A control horn turns a pushrod's stroke into the swing of a model aircraft's foam elevon. Taking the hinge axis as datum, the pushrod's clevis pin, 1.6 mm thick, must sit 17 mm straight below it; the clevis has a 2.4 mm gap. The elevon's lower skin lies about 4 mm below the axis and reaches some 50 mm aft, with roughly 12 mm of foam above it at the hinge. A 2 mm carbon rod runs along the span inside the elevon, 21.5 mm behind the axis and 1.1 mm below it, and can share the load. With the servo stalled the clevis pushes or pulls with 23 N at mid-travel and up to 44 N at the end. The force follows the pushrod, which slopes 12 degrees down to the pin at mid-travel; at the 44 N end, with the elevon fully up, it points 34 degrees down from the elevon's underside. The ground line is 27 mm below the axis. Each aircraft uses two, which makes 10,000 a year.

The pin pulls well below the foam, so the horn mostly tries to rock out of the elevon. It needs a broad foot. Mine is 28 mm long and 18 wide: With the elevon fully up, the 44 N splits into 36 N along the foot and 25 N straight out of the foam, 18 mm ahead of the foot's middle. 36 N x 15 mm + 25 N x 18 mm over a modulus of 2350 mm³, plus 25 N over 504 mm², gives 0.47 MPa at its front end. Half the length would make it over three times as much. Glued EPP of 30 g/l tears at about 0.4 MPa, so the elevon must be moulded at 60 g/l, which bears about 0.7 MPa. The foot's top comes within 0.1 mm of the carbon rod, so glue ties the two together.

A tongue 10 mm long stands up into the foam ahead of the rod and places the horn.

The blade is 2.2 mm thick for the 2.4 mm gap, and its 1.8 mm hole turns freely on the pin. It runs from the pin back along most of the foot, so the pull spreads out.

Nylon is tough and wears well on a pin. The mould parts in the plane of the blade, and the foot tapers 1 degree to each side.

CAD program (FreeCAD, mm):

```python
"""Horn. x runs aft from the hinge axis, and y up from a level 3.4 mm (HINGE_W) below that axis, so the pin lies at y = -13.6."""

import math

import FreeCAD as App
import Part
from FreeCAD import Vector

HINGE_W = 3.4
ELEVON_ROD_V = 21.5
HORN_R = 17
HORN_T = 2.2
HORN_HOLE = 1.8
HORN_FOOT, HORN_FOOT_W, HORN_TONGUE, HORN_TONGUE_H = (4, 32), 18, (7, 17), 5.5  # from and to along x


def outline(points, z):
    """A closed polygon at height z."""
    return Part.makePolygon([Vector(x, y, z) for x, y in [*points, points[0]]])


def oblong(u0, u1, v0, v1):
    return [(u0, v0), (u1, v0), (u1, v1), (u0, v1)]


(front, rear), (first, last), pin = HORN_FOOT, HORN_TONGUE, HINGE_W - HORN_R
horn = Part.Face(outline([(first, HORN_TONGUE_H), (first, 0.5), (front + 0.5, 0.5), (front + 0.5, -0.8), (-2.4, pin + 1.6), (1.8, pin - 2.2), (ELEVON_ROD_V, -5), (rear - 1, -0.8), (rear - 1, 0.5),
                          (last, 0.5), (last, HORN_TONGUE_H)], -HORN_T / 2)).extrude(Vector(0, 0, HORN_T))
horn = horn.fuse(Part.makeCylinder(3, HORN_T, Vector(0, pin, -HORN_T / 2)))
horn = horn.cut(Part.makeCylinder(HORN_HOLE / 2, HORN_T + 2, Vector(0, pin, -HORN_T / 2 - 1)))

# the foot, which is glued to the foam and the stiffener
half = HORN_FOOT_W / 2
inset = half * math.tan(math.radians(1))
end = oblong(front + inset, rear - inset, -0.2 + inset, 1.2 - inset)
middle = oblong(front, rear, -0.2, 1.2)
foot = Part.makeLoft([outline(end, -half), outline(middle, 0), outline(end, half)], True, True)

result = horn.fuse(foot).removeSplitter()
Part.show(result)
```
